Eight syringe pumps, a water manifold and three circuit boards of a pipetting robot share one tray, which slides in from behind between two towers. X is measured from the middle, Y rearward from the pumps' front faces, Z from their feet.

- Towers: inner faces at X ±322, M4 nuts at Y 36 and 151, Z -16. Rubber grommets for leads, at Y 91, Z 38, stand 2 mm in from these faces. Two cleats lie behind the tray's front wall, end at X ±322 and offer M4 at X ±307, Z 196; they ride in on the tray and are then screwed to the towers.
- Pumps: every 58 mm from X -155, M4 threads at ±13, Y 11. They go in from behind; their valves, 36 mm wide, reach forward of Y 0, up to Z 150; below them, plunger arms travel down to Z 16.
- Boards: centred at X -100, 90 and 245, Y 124. Their splash cover starts at X -200 and has M4 nuts at Y 59.
- Manifold: 26 x 68 mm at X -262, Y 116. It may leak.
- Hose and leads rise at X -290, Y 41.
- Beam: underside at Z 228. Back cover: lower edge at Z 98, Y 189.

The load is weight only. Build 200 a year.

One folded sheet carries everything, so the pumps can be built and piped outside the machine. It is 2 mm DC01 steel, laser-cut, bent and painted; steel is about three times as stiff as aluminium of the same thickness, and the floor spans 640 mm.

The front wall rises to Z 218, 10 mm below the beam, and stiffens the floor's edge. Eight openings of 38 x 139 mm let the valves through with 1 mm at each side, and end 4 mm below the arms. Only 20 mm strips remain between them, so the wall's top is screwed to the cleats. The wall passes the towers with 0.5 mm at each side and would catch their grommets by 1.5 mm, so these must be pushed in from inside the towers once the tray is in place.

The rear edge turns up to Z 108 and overlaps the back cover by 10 mm. At each end a flange turns down to the tower's nuts, with 4 mm reliefs beside its bend. The tray measures 643 mm over these flanges, which is the width of the front wall. At 644 mm, exactly the gap between the towers, paint or a slightly open bend would jam it; so 0.5 mm stays free at each side, and the M4 screws then close the gaps. The cleats, too, measure 644 mm over both, and holes of 4.5 mm in the wall would let each shift by only 0.25 mm. These two holes are therefore 5.5 mm, for 0.75 mm: the cleats ride in shifted inward, are then loosened and screwed to the towers, and are tightened to the wall last.

Two slots, 6 x 110 mm, flank the manifold. A leak drains there, 7 mm before it would reach the boards' cover. A 20 mm hole takes the grommet for hose and leads.

The part in build123d (millimetres):

```python
"""Pump tray, drawn in the machine's coordinates: the brief's Y 0 lies at Y 214 here, and its Z 0 at Z 342."""

from build123d import *

X, Y, Z = Vector(1, 0, 0), Vector(0, 1, 0), Vector(0, 0, 1)
CUT = Mode.SUBTRACT
SIDES = (-1, 1)
CLEAR = {2: 2.4, 2.5: 2.9, 3: 3.4, 4: 4.5, 5: 5.5, 6: 6.6}
STANDOFF_HOLE = 4.2
BAR_TOP = 72
TOWER_Y = 212
SKIN_Y = 403
SHEET_T = 2
TOWER_X = 322
CLEAT_Z = 87
TRAY_CLEAT_Z = 538
TRAY_CLEAT_BOLTS = [(s * (TOWER_X - CLEAT_Z + BAR_TOP), TRAY_CLEAT_Z) for s in SIDES]
TRAY_Z, TRAY_TOP, TRAY_BACK = 340, 560, 450
PUMP_X = [-155 + 58 * k for k in range(8)]
PUMP_H = 150
PUMP_BOLTS = [(-13, 11), (13, 11)]
TRAY_BOLTS = [(y, TRAY_Z - 14) for y in (250, 365)]
TRAY_BOARDS, GUARD_AT = [(-100, 338), (90, 338)], (245, 338)
BOARD_COVER_X = (-200, 305)
BOARD_COVER_BOLTS = [(x, 273) for x in (-184, 48, 290)]
GROMMET = (20, 15)
BOARD_HOLES = [(a * 85, b * 43) for a in (-1, 0, 1) for b in SIDES]
GUARD_HOLES = [(a * 45, b * 35) for a in SIDES for b in SIDES]
MANIFOLD_AT = (-262, 330)
MANIFOLD_BOLTS = [(-8, -9), (8, 9)]


def on_x(x, points):
    return [Vector(x, y, z) for y, z in points]


def on_y(y, points):
    return [Vector(x, y, z) for x, z in points]


def on_z(z, points):
    return [Vector(x, y, z) for x, y in points]


def about(centre, offsets):
    return [(centre[0] + a, centre[1] + b) for a, b in offsets]


def block(xs, ys, zs, mode=Mode.ADD):
    with Locations((sum(xs) / 2, sum(ys) / 2, sum(zs) / 2)):
        Box(*(abs(b - a) for a, b in (xs, ys, zs)), mode=mode)


def across(axis, at):
    """The sketch plane square to an axis: (y, z), (x, z) or (x, y)."""
    return Plane.YZ.offset(at) if axis == X else Plane.XZ.offset(-at) if axis == Y else Plane.XY.offset(at)


def prism(axis, span, corners, mode=Mode.ADD):
    """An outline extruded along an axis; a third number rounds that corner."""
    with BuildSketch(across(axis, span[0])) as outline:
        Polygon(*[c[:2] for c in corners], align=None)
        for u, v, radius in (c for c in corners if len(c) == 3):
            fillet(outline.vertices().sort_by_distance((u, v, 0))[0], radius)
    extrude(outline.sketch, span[1] - span[0], dir=axis, mode=mode)


def rounded(centre, length, width, radius):
    return [(centre[0] + a * length / 2, centre[1] + b * width / 2, radius) for a, b in ((-1, -1), (1, -1), (1, 1), (-1, 1))]


def folded(axis, span, line, thickness, inside=None):
    """Sheet along a centre line, bent at an inside radius of one thickness unless another is given."""
    with BuildSketch(across(axis, span[0])) as section:
        with BuildLine():
            FilletPolyline(*line, radius=(inside or thickness) + thickness / 2)
        trace(line_width=thickness)
    extrude(section.sketch, span[1] - span[0], dir=axis)


def rounds(points, way, d, length, mode=CUT):
    """Cylinders that start on a face whose normal is way, and run into it."""
    with Locations(*[Plane(p, z_dir=way) for p in points]):
        Cylinder(d / 2, length, align=(Align.CENTER, Align.CENTER, Align.MAX), mode=mode)


def drill(points, way, d, depth, sink=0, flat=False):
    """A plain hole; flat asks the shop for a flat floor."""
    rounds(points, way, d, depth)
    if sink:
        with Locations(*[Plane(p, z_dir=way) for p in points]):
            Cone(d / 2, sink / 2, (sink - d) / 2, align=(Align.CENTER, Align.CENTER, Align.MAX), mode=CUT)


half, low, end = TOWER_X - 7, TRAY_Z + SHEET_T / 2, TOWER_X - 0.5 - SHEET_T / 2  # the flanges, like the front wall, pass the towers with 0.5 at each side
front, back = TOWER_Y + SHEET_T / 2, SKIN_Y - SHEET_T / 2
floor = TRAY_Z + SHEET_T
with BuildPart() as tray:
    folded(X, (0.5 - TOWER_X, TOWER_X - 0.5), [(front, TRAY_TOP), (front, low), (back, low), (back, TRAY_BACK)], SHEET_T)
    for s in SIDES:
        block((s * half, s * TOWER_X), (232, 383), (TRAY_Z, floor), CUT)
    folded(Y, (236, 379), [(-end, TRAY_Z - 24), (-end, low), (end, low), (end, TRAY_Z - 24)], SHEET_T)
    for s in SIDES:
        drill(on_x(s * (end + SHEET_T / 2), TRAY_BOLTS), s * X, CLEAR[4], SHEET_T)
    for x in PUMP_X:
        block((x - 19, x + 19), (TOWER_Y, TOWER_Y + SHEET_T), (floor + 12, floor + PUMP_H + 1), CUT)
    drill(on_z(floor, [p for x in PUMP_X for p in about((x, TOWER_Y + SHEET_T), PUMP_BOLTS)]), Z, CLEAR[4], SHEET_T)
    drill(on_z(floor, [p for at in TRAY_BOARDS for p in about(at, BOARD_HOLES)] + about(GUARD_AT, GUARD_HOLES)), Z, STANDOFF_HOLE, SHEET_T)
    drill(on_z(floor, BOARD_COVER_BOLTS), Z, CLEAR[4], SHEET_T)
    drill(on_y(TOWER_Y, TRAY_CLEAT_BOLTS), -Y, CLEAR[5], SHEET_T)  # wide for M4, so that the cleats can ride in shifted inward
    for x in (BOARD_COVER_X[0] - 10, MANIFOLD_AT[0] - 36):  # a leak at the manifold runs out through these
        prism(Z, (TRAY_Z, floor), rounded((x, MANIFOLD_AT[1]), 6, 110, 2.9), CUT)
    drill(on_z(floor, about(MANIFOLD_AT, MANIFOLD_BOLTS)), Z, CLEAR[3], SHEET_T)
    drill(on_z(floor, [(-290, 255)]), Z, GROMMET[0], SHEET_T)  # grommet

result = tray.part
```
